Job: insulate one end of a servo stator and shape the coils wound over it. One design serves both ends, 40,000 a year. Zero is the stack's end face.

- Stack: twelve teeth, 7.5 wide, with wider tips from radius 29.3 to 31.3 and a solid rim outside 44. Pegs 2 across stand 0.25 proud on some teeth at radius 40.
- Slot liners: 0.5 thick, standing out 2 beside each tooth and behind its tip.
- Coils: 0.95 mm wire, needle-wound under tension between radius 31.9 and 42.2, rising to about 9.3. The needle is 2 wide and passes between neighbouring teeth.
- Phase separators: pushed down the middle of each slot after winding, and standing out 6. Their heads are 4.4 wide, at radius 31.1 to 31.9.
- Rotor: 57.6 across, turning inside; no wire may reach it.
- Connection board, rear end only: a ring, 95 outside and 60 inside, lying at 10.5. Three 2.2 mm tapping screws at radius 45.1, at 0°, 120° and 210°, so that it fits one way.
- Housing bore: 96.8.

Windings reach 120 °C on 220 V, and the part must not feed a flame.

Wire tension and heat call for a stiff plastic, so this is moulded in flame-retardant PA6 with 30 % glass. Nearly everything rises from the face on the stack, which is the parting face of a simple two-plate mould. Only under the cheeks' overhanging sides does the parting step up, by 2.3.

A base ring, 95 across and 1.5 thick, carries a wall 10.5 high that holds the coils in from outside. On each tooth lies a saddle 3.5 high with edges rounded to 1.25, so the wire bends without a sharp corner. The saddles are cored from below, leaving about 1.5 of wall and room for the pegs.

At the inner end of each saddle stands a cheek, 11.6 wide and 10.5 high, which keeps the coil away from the rotor. Up to 2.3 it is only as wide as the tooth, so its foot fits between the liner's lips. Neighbouring cheeks stay about 4.6 apart for the needle, and then for the separators' heads, which have about 0.1 to spare on each side.

Three posts 4.7 across, with 1.8 holes, take the board's screws at the given angles. They are simply unused at the front.

The model, in CadQuery:

```python
"""End insulator."""

import math
import cadquery as cq

DRAFT, CORE_DRAFT = 1, 2  # degrees, in the saddles' cored rooms and on their outer sides
SLOTS = 12
TOOTH_WIDE = 7.5
INSULATOR_D, INSULATOR_BASE, INSULATOR_HIGH, INSULATOR_WALL, INSULATOR_RING_D = 95, 1.5, 10.5, 1.6, 89.6
SADDLE_HIGH, SADDLE_ROUND, CHEEK_WIDE, CHEEK_FOOT = 3.5, 1.25, 11.6, 2.3
POST_R, POST_ANGLES, POST_D, POST_HOLE, POST_HOLE_DEEP = 45.1, (0, 120, 210), 4.7, 1.8, 5.5  # unevenly spaced, so that the board fits one way
COIL_FROM = 31.9


def polar(radius, angle):
    return radius * math.cos(math.radians(angle)), radius * math.sin(math.radians(angle))


def slope(height, angle=DRAFT):
    return height * math.tan(math.radians(angle))


def turned(points):
    return cq.Workplane("XZ").polyline(points).close().revolve(360, (0, 0, 0), (0, 1, 0))


def pin(diameter, start, end, angle=CORE_DRAFT):
    """A core pin or a boss: of that diameter at z = start, and thinner toward z = end."""
    return turned([(0, start), (diameter / 2, start), (diameter / 2 - slope(abs(end - start), angle), end), (0, end)])


def rounded(length, wide, rounding):
    return cq.Sketch().rect(length, wide).vertices().fillet(rounding)


POSTS = [polar(POST_R, angle) for angle in POST_ANGLES]
CHEEK_AT = COIL_FROM - 0.1 - INSULATOR_WALL / 2


def cheek_outline(wide=CHEEK_WIDE):
    return rounded(INSULATOR_WALL, wide, 0.5)


SADDLE_ROOM = (COIL_FROM + 1, INSULATOR_RING_D / 2 - 1, TOOTH_WIDE - 2 * INSULATOR_BASE, SADDLE_HIGH - INSULATOR_BASE)

ring, (room_from, room_to, room_wide, room_high), lean = INSULATOR_RING_D / 2, SADDLE_ROOM, slope(INSULATOR_HIGH, 0.6)

saddle_top = TOOTH_WIDE / 2 - slope(SADDLE_HIGH, CORE_DRAFT)
saddle = (  # the coil's ends lie on it
    cq.Workplane("YZ", origin=(CHEEK_AT, 0, 0))
    .polyline([(-TOOTH_WIDE / 2, 0), (TOOTH_WIDE / 2, 0), (saddle_top, SADDLE_HIGH), (-saddle_top, SADDLE_HIGH)])
    .close()
    .extrude(ring + INSULATOR_WALL / 2 - CHEEK_AT)
    .edges("|X and >Z")
    .fillet(SADDLE_ROUND)
)
foot = (  # its foot stands between the liners' lips
    cq.Workplane("XY", origin=(CHEEK_AT, 0, 0))
    .placeSketch(cheek_outline(TOOTH_WIDE))
    .extrude(CHEEK_FOOT)
)
cheek = (  # the cheek keeps the wire out of the bore
    cq.Workplane("XY", origin=(CHEEK_AT, 0, CHEEK_FOOT))
    .placeSketch(cheek_outline())
    .extrude(INSULATOR_HIGH - CHEEK_FOOT, taper=0.6)
)
tooth = saddle.union(foot).union(cheek)

insulator = turned([
    (ring, 0), (INSULATOR_D / 2, 0), (INSULATOR_D / 2, INSULATOR_BASE), (ring + INSULATOR_WALL, INSULATOR_BASE),
    (ring + INSULATOR_WALL - lean, INSULATOR_HIGH), (ring + lean, INSULATOR_HIGH)])
for slot in range(SLOTS):
    insulator = insulator.union(tooth.rotate((0, 0, 0), (0, 0, 1), slot * 360 / SLOTS))

post = pin(POST_D, 0, INSULATOR_HIGH, 0.6)
post_hole = pin(POST_HOLE, INSULATOR_HIGH, INSULATOR_HIGH - POST_HOLE_DEEP, 0.6)
for x, y in POSTS:  # for the connection board's screws
    insulator = insulator.union(post.translate((x, y, 0))).cut(post_hole.translate((x, y, 0)))

room = (  # the saddles are cored out, with room for the pegs
    cq.Workplane("XY", origin=((room_from + room_to) / 2, 0, 0))
    .placeSketch(rounded(room_to - room_from, room_wide, 1))
    .extrude(room_high, taper=DRAFT)
)
for slot in range(SLOTS):
    insulator = insulator.cut(room.rotate((0, 0, 0), (0, 0, 1), slot * 360 / SLOTS))

result = insulator
```
